A spring-applied brake in a robot joint needs its fixed counter face. The same piece must keep the brake's and motor's magnetic field away from the encoders behind it. Their nearest part, 31 mm across, turns 1.15 mm behind the friction face.

Datum is the friction face; angles run from one mark. A 35 mm friction disc is pressed on it with 19 N and brakes with 0.09 N m on this side. Four sleeves, 3.8 mm across and tapped M2, end on the face on a 40 mm circle, at 56.5 degrees in each quarter. Through the middle turns a 15 mm shaft. Four 3.2 mm spacers pass on a 43 mm circle at 37.5 degrees in each quarter, and need room round them. Leads pass 19.6 mm from the axis: five at 180 degrees, 7 mm wide in all, and two at 270 degrees, 2.1 mm wide. The housing's bore is 46.6 mm. Dry, indoors, 2,000 a year.

One flat plate can do both jobs if it is magnetic steel. Aluminium would give the disc a face but let the field through. I laser cut it from 0.8 mm cold-rolled DC01, tumble it and nickel plate it against rust.

To screen well it should cover as much as it can, so it is 46.3 mm across, 0.15 mm clear of the housing all round. The bore is 16 mm, half a millimetre clear of the shaft.

Leads and spacers pass through open notches at the rim. The lead notches are 9 and 5 mm wide and begin 18.2 mm from the axis. The spacers' notches are 5.4 mm wide and reach in to 18.8 mm. The disc ends at 17.5 mm, so no notch edge cuts its friction track.

Four 2.2 mm holes take screws into the sleeves. The springs load each screw with less than 5 N, so thin sheet is enough.

CAD program (build123d, mm):

```python
"""Shield plate. The brake's counter face; it closes the unit, and screens the encoders from brake and motor.

The back lies at z = 0 and the friction face at z = 0.8, looking up; angles run counterclockwise as seen on that face.
"""

from math import cos, radians, sin
from build123d import *

clearance = {2: 2.2, 3: 3.2}


def around(count, first=0):
    return [first + 360 * k / count for k in range(count)]


def polar(radius, angles):
    return [(radius * cos(radians(a)), radius * sin(radians(a))) for a in angles]


room_d = 46.6
post_r = 21.5
post_angles = around(4, 37.5)
brake_r = 20
brake_angles = [a + 19 for a in post_angles]
shield_t = 0.8
shield_bore_d = 16
shield_notch_w = 5.4
lead_notch_r = 18.2
lead_notch_w = {5: 9, 2: 5}
motor_lead_angle = 180
brake_lead_angle = 270


def lead_notch(angle, ways, corner=1):
    with BuildSketch() as sketch:
        with Locations(Rot(0, 0, angle) * Pos(lead_notch_r + 5, 0)):
            RectangleRounded(10, lead_notch_w[ways], corner)
    return sketch.sketch


def shield_outline():
    with BuildSketch() as sketch:
        Circle(room_d / 2 - 0.15)
        add([lead_notch(motor_lead_angle, 5), lead_notch(brake_lead_angle, 2)], mode=Mode.SUBTRACT)
        with Locations(*[Rot(0, 0, a) * Pos(post_r + shield_notch_w / 2, 0) for a in post_angles]):
            SlotCenterToCenter(shield_notch_w, shield_notch_w, mode=Mode.SUBTRACT)
        Circle(shield_bore_d / 2, mode=Mode.SUBTRACT)
        with Locations(*polar(brake_r, brake_angles)):
            Circle(clearance[2] / 2, mode=Mode.SUBTRACT)
    return sketch.sketch


with BuildPart() as plate:
    extrude(shield_outline(), shield_t, dir=(0, 0, 1))

result = plate.part
```
